Design a 7-inch propeller that turns anticlockwise seen from above, for a long-range drone. It should give about 19 N at 21,500 rpm, where the motor has at most 0.3 N m.

It sits on a metal boss 11.5 mm across, whose top has eighteen grooves 0.4 mm deep that must bite into the hub. An M5 shaft stands 14 mm above the boss, threaded from 5.5 mm up. A flanged locknut 7 mm high and 11.8 mm across its flange clamps the hub and needs its full thread. The next rotor's axis is 187 mm away.

Pilots hit grass and branches, so a blade should flex before it snaps. They also change propellers often and expect them to be cheap. 4,000 a year, plus spares.

Cheap, tough and 4,000 a year points to injection moulding in polycarbonate, which also lets the boss's grooves bite.

Two blades reach 89 mm from the axis, which leaves 9 mm to a neighbour of the same size. Over the outer half the pitch is about 4.5 inches. At 60 mm radius the blade rises 4.6 mm over 15 mm of width, so 2π x 60 x 4.6/15 = 116 mm a turn.

The blade is widest, 19 mm, at about a third of the radius. Its thickness falls from 4.4 mm at the hub to 1.2 mm near the tip, because the pull from the spinning blade gathers toward the root. The nose is round. The section stays about 1 mm or more until just before the 0.3 mm trailing edge, so that plastic can flow to the tip.

The hub is 13.5 mm across and 7 mm high, which leaves exactly the nut's height of shaft. Its 5.1 mm bore centres on the M5 shaft.

Polycarbonate cracks from sharp inside corners, and thrust and spin both pull at the one under the blade, where it meets the side of the hub. Left sharp, a blade may snap there before it flexes. So that corner has a radius of 1.25 mm, measured along the blade. Square to the round hub that is at least 1 mm over the middle 6 mm of the blade's width, and it runs out toward both edges.

Above the rear half of the blade a smaller radius, up to 0.8 mm, blends the step up to the hub's top. Over the front half the step is only about 0.5 mm high, which leaves no room for a radius, so that corner stays sharp. Thrust presses on it, but spin pulls at it, and so does a branch that strikes the blade from above. It remains a weak spot, where pilots should look for cracks before they fly.

The part in CadQuery (millimetres):

```python
"""Propeller CCW."""

import math
import cadquery as cq

PROP_R, HUB_D, HUB_H, HUB_BORE, TRAILING_EDGE = 89, 13.5, 7, 5.1, 0.3  # M5 motor shaft
BLADE = [  # radius, leading edge y and z, trailing edge y and z, thickness, camber
    (0, 4.8, 3.9, -4.8, 3.9, 4.4, 0), (7, 5.5, 5.4, -5.4, 3.4, 4.4, 0.1), (14, 7, 7.5, -6.2, 2.2, 3.6, 0.4), (22, 9.2, 9.3, -7.8, 1.4, 2.7, 0.8),
    (32, 10.3, 9.9, -8.6, 1.3, 2.2, 0.9), (45, 9.5, 9.4, -8.3, 2.2, 1.8, 0.8), (60, 7.7, 7.7, -7.3, 3.1, 1.5, 0.6),
    (75, 5.4, 6.3, -6.1, 3.5, 1.3, 0.45), (88, 3.2, 5.3, -5.3, 3.5, 1.2, 0.3), (100, 1.2, 4.4, -4.7, 3.4, 1.2, 0.2)]
# Rounds between blade and hub: y, z at the blade, radius (negative above the blade). Each runs out inside the blade at both ends
ROOT_UNDER = [(-4.4, 3.17, 0.2), (-3, 2.63, 1.25), (-1.5, 2.55, 1.25), (0, 2.61, 1.25), (1.5, 2.75, 1.25), (3, 2.98, 1.25), (4.4, 3.5, 0.2)]
ROOT_ABOVE = [(-4.4, 4.25, -0.2), (-3, 5.2, -0.8), (-1.5, 5.91, -0.5), (0, 6.25, -0.2)]
LEAST_WALL = 1  # a thinner blade would not fill, so it thins below this only just before its trailing edge
BACK_STEPS = [0.08, 0.18, 0.32, 0.5, 0.7, 0.85, 0.97, 1]
SECTION_STEPS = [-step for step in reversed(BACK_STEPS)] + [0] + BACK_STEPS  # from the trailing edge along the face, round the nose (0) and along the back


def turned(*points):
    """A half section (radius, z) in the XZ plane."""
    return cq.Workplane("XZ").polyline(points).close()


def blade_point(row, step, hand):
    """A point round one blade section. It lies at step squared of the chord; the nose is round, and the section is thickest at a third."""
    lead_y, lead_z, trail_y, trail_z, thickness, camber = row[1:]
    t = step ** 2
    wall = TRAILING_EDGE if t == 1 else LEAST_WALL + (thickness - LEAST_WALL) * 2.6 * abs(step) * (1 - t)
    half = wall / 2 * math.tanh(7 * step)
    return hand * (lead_y + (trail_y - lead_y) * t), lead_z + (trail_z - lead_z) * t + 4 * camber * t * (1 - t) + half


def blade_section(row, hand):
    points = [blade_point(row, step, hand) for step in SECTION_STEPS]
    return cq.Workplane("YZ", origin=(row[0], 0, 0)).spline(points, parameters=SECTION_STEPS).close().val()


def root_section(y, z, radius, hand):
    """A section, along the blade, of the round in its corner with the hub. It sinks a little into both."""
    wall = math.sqrt((HUB_D / 2 - 0.12) ** 2 - y ** 2)
    foot, middle, end, buried = ((wall + out * abs(radius), z - down * radius)
                                 for out, down in ((0, 1), (0.293, 0.293), (1, 0), (-0.4, -0.4)))
    return (
        cq.Workplane("XZ", origin=(0, hand * y, 0))
        .moveTo(*foot).threePointArc(middle, end).lineTo(*buried).close().val()
    )


hand = 1

hub, bore, tip = HUB_D / 2, HUB_BORE / 2, PROP_R - 2

trim = [(5, -14), (60, -14), (tip, -hand - 2.5), (tip, -hand + 2.5), (60, 14), (5, 14)]
blade = cq.Workplane(obj=cq.Solid.makeLoft([blade_section(row, hand) for row in BLADE]))
blade = blade.intersect(cq.Workplane("XY").polyline(trim).close().offset2D(2).extrude(20, both=True))
for root in (ROOT_UNDER, ROOT_ABOVE):
    blade = blade.union(cq.Workplane(obj=cq.Solid.makeLoft([root_section(*row, hand) for row in root])))

result = (
    turned((0, 0), (hub - 0.4, 0), (hub - 0.1, 0.3), (hub, HUB_H / 2), (hub - 0.1, HUB_H - 0.3), (hub - 0.4, HUB_H), (0, HUB_H))
    .revolve(360, (0, 0), (0, 1))
    .union(blade)
    .union(blade.rotate((0, 0, 0), (0, 0, 1), 180))
    .cut(turned((0, 0), (bore + 0.3, 0), (bore, 0.3), (bore, HUB_H), (0, HUB_H)).revolve(360, (0, 0), (0, 1)))
)
```
